Model-car wheels have to fit a rover's drive, and this is the piece between. Distances run outboard from the wheel's seat.

- Wheel: a hexagon socket, 17.2 mm across flats, from −6 to 0. Beyond it is a 3 mm web with a 12.2 mm bore. An M12 × 1 nut 6 mm high clamps the web. The rim's face is at 15.5 mm.
- Drive: a brass hexagon, 12 mm across flats and 13.2 mm across corners, from −9 to −3, with a 16 mm shoulder behind it and an M4 thread in its end.
- An M4 × 20 screw with a washer 9 mm wide and 0.8 mm thick holds our part to the drive. It needs 6 mm of thread and may go in 6.9 mm at most.

Peak torque is 3.13 N·m, with 225 N across the axis at a step. The wheel must come off without loosening that screw. We use 400 a year, outdoors and dry.

The wheel's hexagon is a stock bar size, so I start from 17 mm hexagon bar in 6061-T6. The stem is turned and threaded, the socket milled, and the part anodised black.

The hexagon is 8 mm long, which fills the wheel's 6 mm socket. A 1.5 mm chamfer at its outer end leads it in.

The drive's socket is 5 mm deep and 12.1 mm across flats, 0.1 mm over the brass. Its corners have a 1.5 mm radius for the cutter, and at 13.5 mm across they clear the brass corners. The wall outside is (17 − 12.1) / 2 = 2.45 mm. The brass bottoms in the socket, and 1 mm stays free before its shoulder.

The 12 mm stem ends 10 mm beyond the seat: 3 mm of web, 6 mm of nut and 1 mm over. That puts the M4 screw 6.2 mm into its thread. The washer sits on the stem's end and is narrower than the nut's bore, so nut and wheel pass over it.

The model, in FreeCAD:

```python
"""Wheel adapter. z = 0 is the hexagon's inner end and +z runs outboard; the wheel's seat is at z = 8."""

import math

import FreeCAD as App
import Part
from FreeCAD import Vector

CLEAR = {3: 3.4, 4: 4.5, 5: 5.5}  # ISO 273 clearance holes
ADAPTER_AF, ADAPTER_HEX, ADAPTER_L = 17, 8, 18
SOCKET_AF, SOCKET_L, SOCKET_R = 12.1, 5, 1.5
HEX_ROUND, HEX_CHAMFER = 20, 1.5  # the cone that takes the hexagon bar's corners
STEM_D = 12
STEM_CHAMFER = 0.7
UP = Vector(0, 0, 1)


def hexagon(af, length):
    """A hexagon bar on z = 0, af across its flats, with a corner on +x."""
    r = af / 2 / math.cos(math.pi / 6)
    points = [Vector(r * math.cos(i * math.pi / 3), r * math.sin(i * math.pi / 3), 0) for i in range(6)]
    return Part.Face(Part.makePolygon(points + points[:1])).extrude(UP * length)


adapter = hexagon(ADAPTER_AF, ADAPTER_HEX)

# each corner is turned off over its own 60 degrees, from flat to flat
r = HEX_ROUND / 2
profile = Part.Face(Part.makePolygon([
    Vector(r - HEX_CHAMFER, 0, ADAPTER_HEX),
    Vector(r, 0, ADAPTER_HEX - HEX_CHAMFER),
    Vector(r, 0, ADAPTER_HEX),
    Vector(r - HEX_CHAMFER, 0, ADAPTER_HEX),
]))
for i in range(6):
    start = profile.rotated(Vector(0, 0, 0), UP, 60 * i - 30)
    adapter = adapter.cut(start.revolve(Vector(0, 0, 0), UP, 60))

stem = Part.makeCylinder(STEM_D / 2, ADAPTER_L)
stem = stem.makeChamfer(STEM_CHAMFER, [e for e in stem.Edges if e.BoundBox.ZMin > ADAPTER_L - 0.01])
adapter = adapter.fuse(stem).removeSplitter()

socket = hexagon(SOCKET_AF, SOCKET_L)
socket = socket.makeFillet(SOCKET_R, [e for e in socket.Edges if abs(e.CenterOfMass.z - SOCKET_L / 2) < 0.01])
adapter = adapter.cut(socket)
adapter = adapter.cut(Part.makeCylinder(CLEAR[4] / 2, ADAPTER_L))

result = adapter
Part.show(result)
```
